The dish on a wooden toy rover turns by finger round one screw, and its friction must be the same on every toy, however hard the screw is driven. This bush sits between screw, wood and dish bracket. Datum: the spot face in the wood, z up.

- Wood: spot face 7.3 mm across, with a 3.2 mm hole below it to z -1.6.
- Screw: 2.2 mm thread, head 4.2 mm across, driven tight.
- Bracket: 0.91 mm sheet with a 3.25 mm hole, turning just under the screw's head.
- Wave washer under the bracket: 3.2 × 7 × 0.18 mm, 0.5 high when free, to be held at about 0.3. It must not rub on the wood.
- Abuse of the dish can put 255 N into the screw.
- Assembly is by hand, from a tray of loose parts.
- 20,000 a year, as cheaply as possible.

The screw needs a hard stop, so that its tightness never reaches the washer. A steel sleeve gives that stop. It stands 1.22 mm above the flange; less the 0.91 mm sheet, this leaves the washer 0.31 mm, however hard the screw is driven.

The flange is 7 mm across and 0.5 thick. It gives the washer a steel face to rub on and spreads the screw's clamping over about 30 mm² of wood. The sleeve is 3.1 mm outside, which leaves 0.15 mm for the bracket to turn, and 2.3 inside for the screw.

The lower sleeve centres the bush in the wood. It is as long as the upper one, so the assembler can drop the bush in either way up. Heading C10C wire spreads the flange and sinks the bore from both ends, and the thin web left between is pierced. That wastes far less steel than turning a 7 mm bar down to 3.1. Nickel plating keeps it from rusting.

CAD program (build123d, mm):

```python
"""Swivel bush. Either sleeve goes into the roof; the other carries wave washer and bracket. Its origin is in the middle."""

from build123d import *

FLANGE_D, FLANGE_T = 7, 0.5  # the wave washer bears on it, off the paint
SLEEVE_D, SLEEVE_BORE, SLEEVE_H = 3.1, 2.3, 1.22  # alike above and below the flange
FINE_BREAK = 0.1

with BuildPart() as bush:
    Cylinder(SLEEVE_D / 2, FLANGE_T + 2 * SLEEVE_H)
    chamfer(bush.edges().filter_by(GeomType.CIRCLE), FINE_BREAK)
    Cylinder(FLANGE_D / 2, FLANGE_T)
    Hole(SLEEVE_BORE / 2)

result = bush.part
```
